Carry a ring magnet on a fixed axle and drive the first wheel of a gear train. Heights are from the magnet's lower face.

- Axle: steel, Ø2.00, oiled.
- Magnet: bore Ø19, 16.5 high, with two opposite R0.8 grooves in the bore. It is glued, centred by a jig.
- Below: a sprung washer, Ø5, pushes up with 0.6 N at 6.0.
- Above: a greased steel shim ring, 6 × 12 × 0.2, lies under a fixed plate whose underside is at 19.5. It has to be centred by your part. The plate is 1 mm thick with a Ø6.6 hole.
- Wheel: 50 teeth, module 0.4, 20°, shift −0.35, from 20.9 to 22.3, its axis 12.4 mm away. From 22.8 up, another wheel sweeps to 1.9 mm from the axle's centre.

Ratio 12:50. It runs at 500 to 600 rpm, either way; peak torque is 20 N·mm. Yearly need: 300,000.

One moulding can be bearing, magnet carrier and pinion, so nothing has to be aligned between them. PA6 runs well on an oiled steel pin, and the peak tooth force is only 20 / 2.4 = 8 N.

The Ø2.1 bore is 16.3 mm long, which keeps the rotor from tilting. A 1 mm web joins it to a thin sleeve inside the magnet, with 0.1 mm for glue at the top and more below as the draft opens. The lip sits on the magnet's top face, and two short keys enter its grooves.

On top, a ring from Ø8 to Ø11 presses on the shim, and a Ø5.9 spigot centres it and enters the plate's hole. The 12-tooth pinion rises from the spigot to 22.3, flush with its wheel and 0.5 below the next. A profile shift of 0.35 avoids undercut and leaves 1 mm of wall between tooth root and bore.

CAD program (CadQuery, mm):

```python
"""Rotor hub. Glued into the magnet, in a jig that centres the ground outside on the bore."""

from math import acos, cos, degrees, pi, radians, sin, tan
import cadquery as cq


def polar(r, angle):
    return r * cos(radians(angle)), r * sin(radians(angle))


SHEET = 1.0
SLOPE, MOULD_FILLET = tan(radians(0.6)), 0.4  # draft and inside corners of the mouldings
END_PLAY = 0.2
RUN_PLAY = 0.1
BOBBIN_H = 9.0
PIP_H = 0.25
MID_Z = 2 * SHEET + BOBBIN_H + PIP_H
GEAR_PLATE_Z = 2 * MID_Z
MAGNET_BORE_R = 9.5
MAGNET_Z = 3.0
MAGNET_H = 16.5
MAGNET_KEY_R = 0.8
HUB_WALL, HUB_R, HUB_Z, SLEEVE_L, GLUE_GAP = 1.0, 2.1, 9.0, 10.0, 0.1
THRUST_R = 4.0
THRUST_W = 1.5
SHIM_BORE = 6.0
SHIM_T = 0.2
MESHES = (  # module, pinion's teeth, wheel's teeth, profile shift, backlash
    (0.4, 12, 50, 0.35, 0.08), (0.4, 13, 52, 0.3, 0.08), (0.5, 10, 40, 0.42, 0.08), (0.5, 13, 39, 0.4, 0.05))
WHEEL_Z, WHEEL_H = (23.9, 25.8, 29.4, 31.5), (1.4, 3.0, 1.6, 2.9)
PRESSURE_ANGLE = 20
PINION_ADDENDUM = 0.9
PIN_D = 2.0


def teeth(mesh, wheel):
    """Involute outline of a mesh's pinion or wheel, with a tooth on +x."""
    m, pinion_z, wheel_z, shift, backlash = MESHES[mesh]
    z, shift = (wheel_z, -shift) if wheel else (pinion_z, shift)
    alpha = radians(PRESSURE_ANGLE)
    base, root, tip = m * z / 2 * cos(alpha), m * (z / 2 + shift - 1.25), m * (z / 2 + shift + (1 if wheel else PINION_ADDENDUM))
    half = (pi / 2 + 2 * shift * tan(alpha) - backlash / 2 / m) / z + tan(alpha) - alpha
    start = max(base, root + m / 4)
    radii = [start + (tip - start) * (k / 4) ** 1.5 for k in range(5)]
    flank = [(r, degrees(half - tan(acos(base / r)) + acos(base / r))) for r in radii]
    foot = flank[0][1] + degrees(m / 4 / root)
    outline = cq.Sketch()
    for a in (360 * k / z for k in range(z)):
        for side in (-1, 1):
            involute = cq.Edge.makeSpline([cq.Vector(*polar(r, a + side * w)) for r, w in flank])
            outline.edge(involute)
            outline.edge(cq.Edge.makeTangentArc(
                involute.startPoint(), -involute.tangentAt(0), cq.Vector(*polar(root, a + side * foot))))
        outline.arc((0, 0), tip, a - flank[-1][1], 2 * flank[-1][1])
        outline.arc((0, 0), root, a + foot, 360 / z - 2 * foot)
    return outline.assemble()


web_top, sleeve_end, tube_end = MAGNET_H + HUB_WALL, MAGNET_H - SLEEVE_L, HUB_Z - MAGNET_Z
lip, sleeve, draft = MAGNET_BORE_R + 1.5 * HUB_WALL, MAGNET_BORE_R - GLUE_GAP, 1.5 * SLEEVE_L * SLOPE
inside = sleeve - HUB_WALL
hub = (
    cq.Workplane("XZ")
    .polyline([
        (0, tube_end), (HUB_R, tube_end), (HUB_R + (MAGNET_H - tube_end) * SLOPE, MAGNET_H),
        (inside - 2 * draft, MAGNET_H), (inside - draft, sleeve_end), (sleeve - draft, sleeve_end),
        (sleeve, MAGNET_H), (lip, MAGNET_H), (lip, web_top), (0, web_top)])
    .close()
    .revolve(360, (0, 0, 0), (0, 1, 0))
    .edges(cq.selectors.BoxSelector(
        (-inside, -inside, MAGNET_H - 0.1), (inside, inside, MAGNET_H + 0.1), boundingbox=True))
    .fillet(MOULD_FILLET)
)

# keys, in the magnet's grooves
key = cq.Workplane(obj=cq.Solid.makeCone(
    MAGNET_KEY_R - 2 * GLUE_GAP, MAGNET_KEY_R - GLUE_GAP, 2 * HUB_WALL,
    cq.Vector(sleeve, 0, MAGNET_H - 2 * HUB_WALL)))
hub = hub.union(key).union(key.rotate((0, 0, 0), (0, 0, 1), 180))

top = cq.Plane(origin=(0, 0, web_top))
# thrust ring, on the greased shim
thrust_ring = (
    cq.Workplane(top)
    .circle(THRUST_R + THRUST_W)
    .circle(THRUST_R)
    .extrude(GEAR_PLATE_Z - SHIM_T - MAGNET_Z - web_top)
)
# spigot that centres the shim
spigot = (
    cq.Workplane(top)
    .circle((SHIM_BORE - RUN_PLAY) / 2)
    .extrude(GEAR_PLATE_Z + END_PLAY - MAGNET_Z - web_top)
)
pinion = (
    cq.Workplane(top)
    .placeSketch(teeth(0, wheel=False))
    .extrude(WHEEL_Z[0] + WHEEL_H[0] - MAGNET_Z - web_top)
)
hub = (
    hub.union(thrust_ring)
    .union(spigot)
    .union(pinion)
    .faces(">Z")
    .workplane(origin=(0, 0, 0))
    .hole(PIN_D + RUN_PLAY)
)

result = hub
```
